On a robot's outer arm a connector plate sits above a motor. Design one of its two supports, the one on the +y side; its mirror image stands opposite.

Datum: elbow axis, x along the arm, z = 0 at the top of the arm's bosses.
- Bosses with M4 threads at (0, 47) and (36, 47).
- The connector plate's underside lies at z = 101. M3 screws come down through it at (0, 30) and (36, 30), and nothing can hold a nut there once it is on.
- The arm's cover takes an M4 screw from the side at x = -20, z = 11. The pad inside the cover lies at y = 50.6 there and needs something to bear on.
- The motor, 60 mm square, stands on the axis. The cover's inside is at y = 54 beside the bosses.

Someone pulling at the plugs may load each support with 25 N sideways. 100 a year.

A strip of sheet folded to a Z does all three jobs: 2 mm DC01, laser-cut, folded and zinc-plated.

The foot turns outward to the bosses and ends at y = 52.5, inside the cover. The upright's inner face stands at 38.5, so the motor has 8.5 mm of air. The top turns inward under the connector plate, at z = 101. It has two 4.2 mm holes for M3 clinch nuts, as no spanner gets there later.

The strip is 50 mm wide. With 25 N at the top, 101 mm up, the upright sees 25 x 101 / 33 = 76 MPa even without help from the plate that ties both supports together.

An ear reaches back from the upright to x = -27, round the place of the cover's screw. Its 7.1 mm hole takes a 12 mm threaded standoff, which ends at y = 50.5, 0.1 mm from the cover's pad.

CAD program (CadQuery, mm):

```python
"""Plate stand. Its x = 0 lies midway between the two bosses, 18 mm along the arm from the elbow axis; y and z count as in the brief."""

import cadquery as cq
from cadquery.selectors import NearestToPointSelector

BEND_R = 1.5
ARM2_TOP = 296
COVER_TOP = 403
COVER_WALL = 3
COVER_TAIL_AT = (-20, 307)
USER_T = 3
STAND_X, STAND_T, STAND_Y, STAND_FOOT_Y, STAND_TOP_Y = (0, 36), 2, 40.5, 47, 30
STAND_EAR, COVER_STANDOFF = 14, (7.1, 12)
CLEARANCE = {3: 3.4, 4: 4.5, 5: 5.5, 6: 6.6, 8: 9}
CLINCH = {3: (4.2, 6.3, 1.5), 4: (5.4, 7.9, 2)}  # self-clinching nuts: hole, body, height

USER_Z = COVER_TOP - COVER_WALL
STAND_H = USER_Z - USER_T - ARM2_TOP

length, bend = STAND_X[1] - STAND_X[0] + 14, BEND_R + STAND_T
inner = STAND_Y - STAND_T
stand = (
    cq.Workplane("YZ")
    .polyline([
        (inner, 0),
        (STAND_FOOT_Y + 5.5, 0),
        (STAND_FOOT_Y + 5.5, STAND_T),
        (STAND_Y, STAND_T),
        (STAND_Y, STAND_H),
        (STAND_TOP_Y - 5, STAND_H),
        (STAND_TOP_Y - 5, STAND_H - STAND_T),
        (inner, STAND_H - STAND_T),
    ])
    .close()
    .extrude(length / 2, both=True)
    .edges(NearestToPointSelector((0, inner, 0)) + NearestToPointSelector((0, STAND_Y, STAND_H)))
    .fillet(bend)
    .edges(NearestToPointSelector((0, STAND_Y, STAND_T)) + NearestToPointSelector((0, inner, STAND_H - STAND_T)))
    .fillet(BEND_R)
)

ends = [x - sum(STAND_X) / 2 for x in STAND_X]
foot_holes = (
    cq.Workplane("XY")
    .pushPoints([(x, STAND_FOOT_Y) for x in ends])
    .circle(CLEARANCE[4] / 2)
    .extrude(STAND_T)
)
top_holes = (
    cq.Workplane("XY", origin=(0, 0, STAND_H - STAND_T))
    .pushPoints([(x, STAND_TOP_Y) for x in ends])
    .circle(CLINCH[3][0] / 2)
    .extrude(STAND_T)
)
stand = stand.cut(foot_holes).cut(top_holes)

x, z = COVER_TAIL_AT[0] - sum(STAND_X) / 2, COVER_TAIL_AT[1] - ARM2_TOP  # an ear for the cover's rear screw
ear = (
    cq.Workplane("XZ", origin=(0, STAND_Y, 0))
    .center((x - STAND_EAR / 2) / 2, z)
    .rect(STAND_EAR / 2 - x, STAND_EAR)
    .extrude(STAND_T)
    .edges("|Y")
    .fillet(3)
)
ear_hole = cq.Workplane("XZ", origin=(x, STAND_Y, z)).circle(COVER_STANDOFF[0] / 2).extrude(STAND_T)
stand = stand.union(ear).cut(ear_hole)

result = stand
```
